A piston slides 250 mm up and down in a honed steel tube of 64 bore, at 11 mm/s, inside a wheelchair's seat column. It needs a bearing ring so that piston and tube never touch.

The piston is 62.4 across. Its groove is 60.8 at the bottom and 12.2 wide, and the piston is one piece, so the ring has to get over it. A fixed steel strip, 10 wide and 6 high, runs along the inside of the tube and passes through a slot in the piston; the ring must clear it. Air must be able to pass.

Side load is 2,400 N with a leaning passenger, from any direction. A push that also twists the piston against the strip makes it up to 8,200 N, across the strip. Friction must stay at 0.08 or below, since the motor has little to spare. Play in the tube should be about 0.1. The ring is greased once. 300 a year.

Friction decides this one. PTFE filled with 40% bronze, greased, stays within 0.08, and the bronze limits its creep under load. The ring is turned from tube and then split.

The bore is 60.8, to sit on the groove's floor, and the outside 63.9, which leaves 0.1 in the tube. That makes it 1.55 thick and 0.75 proud of the piston, so the metal stays clear. It is 12 long, with 0.2 of freedom in the groove.

One gap does three jobs. At 11 wide it clears the 10 mm strip by 0.5 a side, lets the ring spring open over the piston, and lets air by.

A leaning passenger may press towards the gap. The bearing width is then 64 − 11 = 53, and 2,400 / (53 × 12) = 3.8 MPa. The push with its twist presses across the strip, on the full width: 8,200 / (64 × 12) = 10.7 MPa. Small chamfers on the outer edges keep the ring from scraping the grease off.

CAD program (FreeCAD, mm):

```python
"""Guide ring."""

from math import hypot

import FreeCAD as App
import Part
from FreeCAD import Vector

SLIDE_PLAY = 0.1
EDGE = 0.3
TUBE_BORE = 64  # honed, H8
GUIDE_BORE = 60.8
GUIDE_L = 12
GUIDE_GAP = 11


def chamfered(corners):
    """A turned contour as (diameter, z) points, from corners (diameter, z) or (diameter, z, chamfer)."""
    points = []
    for n, (d, z, *size) in enumerate(corners):
        if not size:
            points.append((d, z))
            continue
        for other_d, other_z, *_ in (corners[n - 1], corners[(n + 1) % len(corners)]):
            share = size[0] / hypot((other_d - d) / 2, other_z - z)
            points.append((d + (other_d - d) * share, z + (other_z - z) * share))
    return points


def half_section(corners):
    """The face that is revolved about z."""
    points = [Vector(d / 2, 0, z) for d, z in chamfered(corners)]
    return Part.Face(Part.makePolygon(points + points[:1]))


def split_band(bore, outside, length, gap):
    """A thin guide band with a gap toward -y, by which it is sprung into its groove and lets air pass."""
    section = half_section([(outside, length, EDGE), (outside, 0, EDGE), (bore, 0), (bore, length)])
    # The seam of the revolved faces lies in the gap
    section.rotate(Vector(0, 0, 0), Vector(0, 0, 1), -90)
    band = section.revolve(Vector(0, 0, 0), Vector(0, 0, 1), 360)
    return band.cut(Part.makeBox(gap, outside, length, Vector(-gap / 2, -outside, 0))).removeSplitter()


GUIDE_BAND = GUIDE_BORE, TUBE_BORE - SLIDE_PLAY, GUIDE_L, GUIDE_GAP

result = split_band(*GUIDE_BAND)
Part.show(result)
```
